Carrying handle at the tail of a robotic lawn mower, used with one hand from below.

- Datum: the line between two screws, 166 mm apart, on the chassis' downward-facing seats. The seats are 12 mm across; 3.9 mm thread-forming screws come down through them and reach 10.5 mm below.
- The chassis' rear wall is 9 mm ahead of this line. Fingers need 25 mm between wall and grip.
- The bumper's inner face is 32.5 mm behind the line. A push from behind moves it up to 5 mm toward the handle, which it mustn't touch.
- The bumper's lip hangs 19 mm below the seats. A hand must meet that lip at least 5 mm before it meets the handle, because lifting the lip stops the blades.
- Load: 170 N upward in the middle, over a hand's width of about 85 mm.
- Outdoors, wet, in sun.
- 20,000 a year.

The finger room pushes the grip back, so the bar runs 22 mm behind the screws and curves forward to them at both ends. That leaves 26 mm in front of it and 5.5 mm behind, 0.5 mm more than the bumper moves.

It is a moulding in glass-filled polypropylene, 10 mm wide and 13 mm high, which keeps its underside 6 mm above the lip. A solid bar would sink and cool slowly, so it is a channel, open at the top where the hand doesn't feel it, with walls of about 2.7 mm, a 3 mm floor and five cross ribs.

With 85 N at each seat, bending reaches 85 × (83 − 21) = 5,300 N mm. The channel's modulus is near 165 mm³, so the stress is 32 N/mm². Prying on the seats' rear edges pulls each screw with 85 × 16 / 6 = 230 N. The lower edges are rounded to 3 mm. Solid bosses at the ends take the screws in blind holes.

The model, in build123d:

```python
"""Handle, placed as on the mower: z = 0 is the lawn, y = 0 the rear axle, and +y points backward. The line between the screws is at y = 113, the seats at z = 84."""

import math
from build123d import *

SIDES = (1, -1)
HANDLE_END, HANDLE_BEND, HANDLE_Y, HANDLE_Z, HANDLE_W = (83, 113), 50, 135, (71, 84), 9
LARGE = (3.1, 4.3, 8)


def oblong(width, length, radius, at=((0, 0),), turn=0):
    """A sketch of rounded rectangles."""
    with BuildSketch() as sketch:
        with Locations(*at):
            RectangleRounded(width, length, radius, rotation=turn) if radius else Rectangle(width, length, rotation=turn)
    return sketch.sketch


def pad(sketch, root, tip, draft=1.0, mode=Mode.ADD, plane=Plane.XY):
    """Extrudes a sketch from the level root to the level tip along the plane's normal; it narrows by draft on the way."""
    way = plane.z_dir * math.copysign(1, tip - root)
    faces = [plane.offset(root) * face for face in sketch.faces()]
    return extrude([face if face.normal_at().dot(way) > 0 else -face for face in faces], amount=abs(tip - root), taper=draft, mode=mode)


def pins(spots, diameter, root, tip, draft=0.5, mode=Mode.ADD, plane=Plane.XY):
    """Round bosses from root to tip, with that diameter at the tip."""
    length = abs(tip - root)
    wide = diameter / 2 + length * math.tan(math.radians(draft))
    base = plane.offset(min(root, tip))
    radii = (wide, diameter / 2) if tip > root else (diameter / 2, wide)
    pin = Solid.make_cone(*radii, length) if draft else Solid.make_cylinder(wide, length)
    return add([base * Pos(x, y) * pin for x, y in spots], mode=mode)


def bores(spots, diameter, mouth, floor, draft=0.5, plane=Plane.XY):
    """Round holes from mouth to floor, with that diameter at the floor."""
    return pins(spots, diameter, mouth, floor, draft, Mode.SUBTRACT, plane)


def pair(*spots):
    """Each spot on both sides of the centre line."""
    return [(s * x, y) for x, y in spots for s in SIDES]


def handle_plan(width):
    x, y = HANDLE_END
    with BuildSketch() as plan:
        with BuildLine() as middle:
            Line((-HANDLE_BEND, HANDLE_Y), (HANDLE_BEND, HANDLE_Y))
            for s in SIDES:
                TangentArc((s * HANDLE_BEND, HANDLE_Y), (s * x, y), tangent=(s, 0))
        SlotArc(middle.wire(), width)
    return plan.sketch


low, top = HANDLE_Z
with BuildPart() as handle:
    pad(handle_plan(HANDLE_W + 1), top, low, 2)
    fillet(handle.faces().sort_by(Axis.Z)[0].edges(), 3)
    with BuildPart(mode=Mode.PRIVATE) as channel:
        pad(handle_plan(HANDLE_W - 4.4), top, low + 3, 2)
        pins(pair(HANDLE_END), 9, low, top, mode=Mode.SUBTRACT)
        pad(oblong(2, 12, 0, [(x, HANDLE_Y) for x in (-48, -24, 0, 24, 48)]), low, top, 0.5, Mode.SUBTRACT)
    add(channel.part, mode=Mode.SUBTRACT)
    bores(pair(HANDLE_END), LARGE[0], top, low + 1.8)

result = handle.part
```
